To tilt a positioner's cradle, a worm gearbox drives a large toothed sector through this shaft. Distances run outward from the middle of the gearbox's hollow hub, which has a 25 mm bore, reaches 56 mm each way and takes a key 8 × 7 × 90 mm sunk 4 mm in the shaft. The sector, module 4 and 20 degrees with 112 teeth on its full circle, lies from 76.5 to 101.9 mm, its axis 260 mm away; its weldment may sit a little to either side. A self-aligning bearing of 25 mm bore, held by set screws, has its inner ring from 120.2 to 154.3 mm. A jam puts 220 Nm into the shaft and 6.3 kN on the teeth. Motion is slow and reverses. Production is 200 shafts a year.

At 260 mm centres the pinion has 18 teeth and an 80 mm tip diameter. I make it in one piece with its shaft, from C45: turned, hobbed, hardened and ground between centres.

The teeth are 30 mm wide against the sector's 25.4, so they still cover it if the cradle sits about 2 mm to one side.

Supported on both sides of the teeth, the shaft is governed by torque. Even counting only the 21 mm circle left beneath the key seat, 220 Nm gives about 121 MPa.

Both ends are ground to 25 mm, with a 32 mm neck on each side of the teeth. The inner shoulder meets the hub. The outer one stops 1 mm short of the bearing's ring, which takes up the tolerances of the posts and plates that join gearbox and bearing; the set screws then fix the position. The shaft ends 1.2 mm beyond the ring.

A sharp corner at either shoulder could not be ground by a wheel and could crack in hardening, so each ground end meets its shoulder in a relief groove 2.5 mm wide and 0.8 mm deep with 0.8 mm radii. In a groove only 0.3 mm deep, the same radius would climb 0.5 mm up the shoulder and hold off a hub whose bore has no chamfer. The 23.4 mm left in the groove is still more than the 21 mm counted above.

CAD program (build123d, mm):

```python
"""Pinion shaft."""

from math import acos, cos, degrees, pi, radians, sin, tan
from build123d import *

LEAD_IN = 0.5
FRAME_Y = 238
JOURNAL = 25
RING_BACK = -4.3
NECK_D = 32
FLOAT = 1  # takes up the posts and plates between gearbox and bearing; the set screws locate the shaft
SHOULDER_Y, SHAFT_END_Y = FRAME_Y + RING_BACK - FLOAT, FRAME_Y + 31
MODULE = 4
PINION_TEETH = 18
BACKLASH = 0.2
PINION_ROOT_R = 2
PINION_D = MODULE * (PINION_TEETH + 2)
PINION_Y, PINION_W = 188, 30
DRIVE_Y = 165
MAIN_FACE = 51.5
MAIN_HUB = 56
KEY_W, KEY_H, KEY_L, KEY_SEAT = 8, 7, 90, 4  # DIN 6885 A
GROOVE_W, GROOVE_R = 2.5, 0.8  # grinding relief, as deep as its radius, which so stays clear of the hub
GROOVE_FLOOR = (JOURNAL - 0.01) / 2 - GROOVE_R


def polar(r, angle):
    return r * cos(radians(angle)), r * sin(radians(angle))


def outline(points, plane=Plane.XZ):
    """A closed profile of straight lines; on Plane.XZ the points are (radius, height)."""
    with BuildSketch(plane) as sketch:
        with BuildLine():
            Polyline(*points, close=True)
        make_face()
    return sketch.sketch


def key_seat(shaft, width, length, depth, z):
    """A round-ended key seat on the +x side of a shaft, centred at height z."""
    with BuildSketch(Plane.YZ.offset(shaft / 2 - depth)) as sketch:
        with Locations((0, z)):
            SlotOverall(length, width, rotation=90)
    return sketch.sketch


def tooth_gap(module, teeth, backlash, root_r):
    """The gap between two involute teeth of 20 degrees, centred on +x."""
    pitch = module * teeth / 2
    base, root, tip = pitch * cos(radians(20)), pitch - 1.25 * module, pitch + module + 0.5
    involute = lambda r: tan(acos(base / r)) - acos(base / r)
    half = lambda r: degrees(pi / 2 / teeth + backlash / 2 / pitch - involute(pitch) + involute(r))
    first = max(base, root)
    radii = [first + (tip - first) * (k / 6) ** 1.5 for k in range(7)]
    with BuildSketch() as sketch:
        with BuildLine():
            for side in (-1, 1):
                Spline(*[polar(r, side * half(r)) for r in radii])
                if base > root:
                    Line(polar(root, side * half(base)), polar(base, side * half(base)))
            ThreePointArc(polar(root, -half(first)), (root, 0), polar(root, half(first)))
            Line(polar(tip, -half(tip)), polar(tip, half(tip)))
        make_face()
        fillet(sketch.vertices().group_by(Axis.X)[0], root_r)
    return sketch.sketch


CENTRE_D = 6  # 60 degree centre holes


def centre_hole(z, way):
    depth = CENTRE_D / 2 / tan(radians(30))
    with Locations((0, 0, z - way * depth / 2)):
        Cone(*(0, CENTRE_D / 2)[::way], depth, mode=Mode.SUBTRACT)


TILT_Y = DRIVE_Y - MAIN_FACE


def pinion_profile():
    """z = 0 is the middle of the reducer's hub."""
    c, seat, neck, tip = LEAD_IN, (JOURNAL - 0.01) / 2, NECK_D / 2, PINION_D / 2
    start, teeth, shoulder, end = 1 - MAIN_HUB, PINION_Y - TILT_Y, SHOULDER_Y - TILT_Y, SHAFT_END_Y - TILT_Y
    return [(0, start), (seat - 1, start), (seat, start + 1), (seat, MAIN_HUB - GROOVE_W), (GROOVE_FLOOR, MAIN_HUB - GROOVE_W + GROOVE_R),
            (GROOVE_FLOOR, MAIN_HUB), (neck - c, MAIN_HUB), (neck, MAIN_HUB + c),
            (neck, teeth), (tip - 1, teeth), (tip, teeth + 1), (tip, teeth + PINION_W - 1), (tip - 1, teeth + PINION_W),
            (neck, teeth + PINION_W), (neck, shoulder - c), (neck - c, shoulder), (GROOVE_FLOOR, shoulder),
            (GROOVE_FLOOR, shoulder + GROOVE_W - GROOVE_R), (seat, shoulder + GROOVE_W), (seat, end - 1), (seat - 1, end), (0, end)]


gap = tooth_gap(MODULE, PINION_TEETH, BACKLASH, PINION_ROOT_R)
with BuildPart() as part:
    revolve(outline(pinion_profile()), Axis.Z)
    fillet([e for e in part.edges().filter_by(GeomType.CIRCLE) if abs(e.radius - GROOVE_FLOOR) < 0.01], GROOVE_R)
    with BuildSketch(Plane.XY.offset(PINION_Y - TILT_Y)):
        with PolarLocations(0, PINION_TEETH, 180 / PINION_TEETH):
            add(gap)
    extrude(amount=PINION_W, mode=Mode.SUBTRACT)
    extrude(key_seat(JOURNAL, KEY_W, KEY_L, KEY_SEAT, 0), KEY_H, mode=Mode.SUBTRACT)
    centre_hole(SHAFT_END_Y - TILT_Y, 1)
    centre_hole(1 - MAIN_HUB, -1)

result = part.part
```
